- Closes the top of a jack's guide tube and holds the bush and wiper through which the ram slides.
- Datum: the guide tube's upper end, on the axis.
- Guide tube: bore 85, outside 100. Four radial M6 screws at 0°, 90°, 180° and 270°, 18 mm below the datum, their tips 36.5 mm from the axis. A grease nipple feeds in at 45°, 11 mm below the datum.
- Ram: 63 mm diameter.
- Bush: 71 mm outside, 25 mm long.
- Wiper: 73 mm outside, case 7 mm high, lip reaching 10 mm above its seat.
- Room: a part on the ram rises to 31 mm below the datum. Another sinks to 14 mm above it.
- Loads: small side forces only. Dust and splashes from above.
- 300 a year.

Bush and wiper need seats on one axis, so this is a turned C45 ring. A spigot of 84.92 mm, 26 mm long, fits the guide tube and stops 5 mm above the highest moving part.

From below, a 71 mm bore takes the bush. From above, a 73 mm bore, 8 mm deep, takes the wiper. A web 2 mm thick with a 65 mm hole is left between them. It stops both, and clears the ram by 1 mm all round.

The wiper's lip ends 11 mm above the datum, clear of the part that sinks to 14 mm. The top slopes from 100 mm to 77 mm so that dirt runs off. The wall around the bush is 7 mm, which gives the M6 screws their thread. A 3 mm hole carries grease through it.

The model, in FreeCAD:

```python
"""Tube head."""

import FreeCAD as App
import Part
from FreeCAD import Vector

RUN = 0.08
BREAK = 0.5
LEAD_IN = 1
GREASE_WAY = 3
TUBE_D = 100
CAP_H = 9
CAP_TOP_D = 77
UPPER_DROP = 18
UPPER_ANGLES = range(0, 360, 90)
TUBE_BORE = 85
VENT_ANGLE = 45
HEAD_L = 26
HEAD_BUSH_D = 71
HEAD_BUSH_L = 25
THROAT_D = 65
WIPER_D = 73
WIPER_DEPTH = 8
HEAD_FEED_DROP = 11  # from the guide tube's upper end down to the bush's grease nipple


def radial(r, angle, z):
    """A place at radius r whose z points away from the axis and whose x lies along it."""
    turn = App.Placement(Vector(0, 0, 0), App.Rotation(Vector(0, 0, 1), angle))
    return turn * App.Placement(Vector(r, 0, z), App.Rotation(Vector(0, 1, 0), 90))


HEAD_HOLES = [radial(TUBE_BORE / 2, a, -UPPER_DROP) for a in UPPER_ANGLES]
HEAD_FEED = radial(TUBE_BORE / 2, VENT_ANGLE, -HEAD_FEED_DROP)


def barrel(d, z0, z1):
    return Part.makeCylinder(d / 2, z1 - z0, Vector(0, 0, z0))


def rims(shape, *circles):
    """The round edges given as (diameter, z)."""
    return [e for e in shape.Edges if isinstance(e.Curve, Part.Circle)
            and any(abs(2 * e.Curve.Radius - d) < 0.2
                    and (e.Curve.Center - Vector(0, 0, z)).Length < 0.01
                    for d, z in circles)]


head = barrel(TUBE_D, 0, BREAK).multiFuse([
    Part.makeCone(TUBE_D / 2, CAP_TOP_D / 2, CAP_H - BREAK, Vector(0, 0, BREAK)),
    barrel(TUBE_BORE - RUN, -HEAD_L, 0),
]).removeSplitter()
head = head.cut(barrel(THROAT_D, -HEAD_L - 1, CAP_H + 1))
head = head.cut(barrel(HEAD_BUSH_D, -HEAD_L, HEAD_BUSH_L - HEAD_L))
head = head.cut(barrel(WIPER_D, CAP_H - WIPER_DEPTH, CAP_H))
head = head.removeSplitter()
head = head.makeChamfer(LEAD_IN, rims(head, (TUBE_BORE, -HEAD_L), (HEAD_BUSH_D, -HEAD_L)))

for place in HEAD_HOLES:
    head = head.cut(barrel(6, HEAD_BUSH_D - TUBE_BORE, 0).transformed(place.toMatrix()))
head = head.cut(barrel(GREASE_WAY, HEAD_BUSH_D - TUBE_BORE, 0).transformed(HEAD_FEED.toMatrix()))

result = head
Part.show(result)
```
